A drone's arm folds at a split joint. One hand-turned part must pull the halves together for flight and slide clear for folding. x runs outward from the split.

- Fixed half: right-handed 50 x 4 mm square thread from x = -16 to -1.5, core 47.6 mm; a 52 mm flange begins at x = -23.
- Arm half: collar 47.6 mm across from x = 0 to 21, then a 45.2 mm barrel. The pull acts on the collar's outer edge.
- Stops on the barrel: their near edge is at x = 69.5.
- Bending at the split: 101 N·m in any direction.
- It must not loosen by vibration, nor slide by itself when open.
- Wet gloves, grit, daily washing.

Make 2,000 a year.

Open, the sleeve must lie wholly outside the split and short of the stops. At 58 mm long it covers x = -22.5 to 35.5 when locked. A travel of 34 mm then leaves 11.5 mm at the split and ends on the stops.

It is turned from thick 6061 tube, with about three turns of thread in a 48 mm bore. A step at x = 21 catches the collar. Both ends of the thread are chamfered to below its root, so that no thin fin is left to catch grit.

Outside it is 56 mm, with twelve flutes 1.4 mm deep for gloves. They end before the thread's run-out, where the wall is thin. The weakest loaded wall is 2.6 mm, under the flutes: 101,000 / 4,990 = 20 MPa.

A groove at x = 27 holds an O-ring that rubs on the barrel over the whole travel. Hard anodising guards the thread against wear.

The model, in build123d:

```python
"""Lock sleeve."""

import math
from build123d import *

X = Vector(1, 0, 0)
Y = Vector(0, 1, 0)
BOTH = (-1, 1)
ON_FLOOR = (Align.CENTER, Align.CENTER, Align.MIN)
LEAD_IN = 0.5
LOCK_PITCH = 4
LOCK_THREAD_L = 17
LOCK_NUT_BORE = 48
LOCK_GROOVE_W = 2.2
LOCK_FLANK_PLAY = 0.05
LOCK_CHAMFER = 1.3  # both ends of each thread are chamfered to below its root, so that it runs out without a fin
RING_CORD = 2
RING_X = 27
RING_GROOVE_W = 2.7
RING_SQUEEZE = 0.15
COLLAR_L = 21
SOCKET_D = 45.2
SLEEVE_D, SLEEVE_FROM, SLEEVE_TO = 56, -22.5, 35.5
FLUTES, FLUTE_D, FLUTE_DEPTH, FLUTE_L = 12, 8, 1.4, 31
SLEEVE_OUTSIDE = [(SLEEVE_D / 2 - 1.2, SLEEVE_FROM), (SLEEVE_D / 2, SLEEVE_FROM + 2), (SLEEVE_D / 2, SLEEVE_TO - 4), (SLEEVE_D / 2 - 3, SLEEVE_TO)]
SLEEVE_MOUTH_R, SLEEVE_THREAD, SLEEVE_RUNOUT = 25.1, (-16.5, -2.5), 4
SLEEVE_INSIDE = [(SLEEVE_MOUTH_R + 0.3, SLEEVE_FROM), (SLEEVE_MOUTH_R, SLEEVE_FROM + LEAD_IN), (SLEEVE_MOUTH_R, SLEEVE_THREAD[0] - 1), (LOCK_NUT_BORE / 2, SLEEVE_THREAD[0]), (LOCK_NUT_BORE / 2, SLEEVE_THREAD[1]),
                 (LOCK_NUT_BORE / 2 + LOCK_CHAMFER, SLEEVE_THREAD[1] + LOCK_CHAMFER), (LOCK_NUT_BORE / 2 + LOCK_CHAMFER, SLEEVE_RUNOUT), (LOCK_NUT_BORE / 2, SLEEVE_RUNOUT), (LOCK_NUT_BORE / 2, COLLAR_L),
                 (SOCKET_D / 2 + 0.1, COLLAR_L), (SOCKET_D / 2 + 0.1, SLEEVE_TO)]
RING_GROOVE_R, RING_GROOVE_X = SOCKET_D / 2 + RING_CORD * (1 - RING_SQUEEZE), [RING_X + end * RING_GROOVE_W / 2 for end in BOTH]


def revolved(profile, axis=Axis.Z, mode=Mode.ADD):
    """Revolves a closed profile of (radius, place along the axis)."""
    with BuildSketch(Plane.XZ) as sketch:
        Polygon(*(p if axis == Axis.Z else p[::-1] for p in profile), align=None)
    revolve(sketch.sketch, axis, mode=mode)


def rod(at, along, d, length, mode=Mode.ADD):
    with Locations(Plane(Vector(at), z_dir=Vector(along))):
        Cylinder(d / 2, length, align=ON_FLOOR, mode=mode)


def thread_groove(place, radii, width, pitch, first, turns):
    """Cuts a right-handed square groove about a place's z axis; its middle starts over +x at z = first."""
    for k in range(math.ceil(turns)):
        with BuildPart(mode=Mode.PRIVATE) as turn:
            with BuildLine() as path:
                Helix(pitch, pitch * min(1, turns - k), radii[0])
            sweep(outline([(radii[0], -width / 2), (radii[1], -width / 2), (radii[1], width / 2), (radii[0], width / 2)], 0, Plane.XZ), path.line, is_frenet=True)
        add(turn.part.moved(place * Pos(0, 0, first + k * pitch)), mode=Mode.SUBTRACT)


def winding(points):
    """1 if a closed outline runs anticlockwise, -1 if not."""
    return 1 if sum(a[0] * b[1] - a[1] * b[0] for a, b in zip(points, [*points[1:], points[0]])) > 0 else -1


def outline(points, radius=0, plane=Plane.XY):
    with BuildSketch(plane) as sketch:
        Polygon(*points[::winding(points)], align=None)
        if radius:
            fillet(sketch.vertices(), radius)
    return sketch.sketch


def facing(at, way, across=None):
    """A place whose z axis points that way."""
    return Location(Plane(Vector(at), z_dir=Vector(way)) if across is None else Plane(Vector(at), x_dir=Vector(across), z_dir=Vector(way)))


SLEEVE_GROOVE_R = SLEEVE_MOUTH_R - 0.02
ROOT_GROOVE_X = -LOCK_THREAD_L - LOCK_GROOVE_W / 2 - 0.4
SLEEVE_GROOVE_X = ROOT_GROOVE_X + LOCK_GROOVE_W - LOCK_PITCH - LOCK_FLANK_PLAY  # the pulled flanks bear
FLUTE_R = (SLEEVE_D + FLUTE_D) / 2 - FLUTE_DEPTH

with BuildPart() as part:
    revolved([*SLEEVE_OUTSIDE, *reversed(SLEEVE_INSIDE)], Axis.X)
    rod((RING_GROOVE_X[0], 0, 0), X, 2 * RING_GROOVE_R, RING_GROOVE_W, Mode.SUBTRACT)
    thread_groove(facing((0, 0, 0), X, Y), (LOCK_NUT_BORE / 2 - 0.5, SLEEVE_GROOVE_R), LOCK_GROOVE_W, LOCK_PITCH, SLEEVE_GROOVE_X, 5.25)
    with BuildSketch(Plane.YZ.offset(SLEEVE_TO)):
        with PolarLocations(FLUTE_R, FLUTES):
            Circle(FLUTE_D / 2)
    extrude(amount=-FLUTE_L, mode=Mode.SUBTRACT)

result = part.part
```
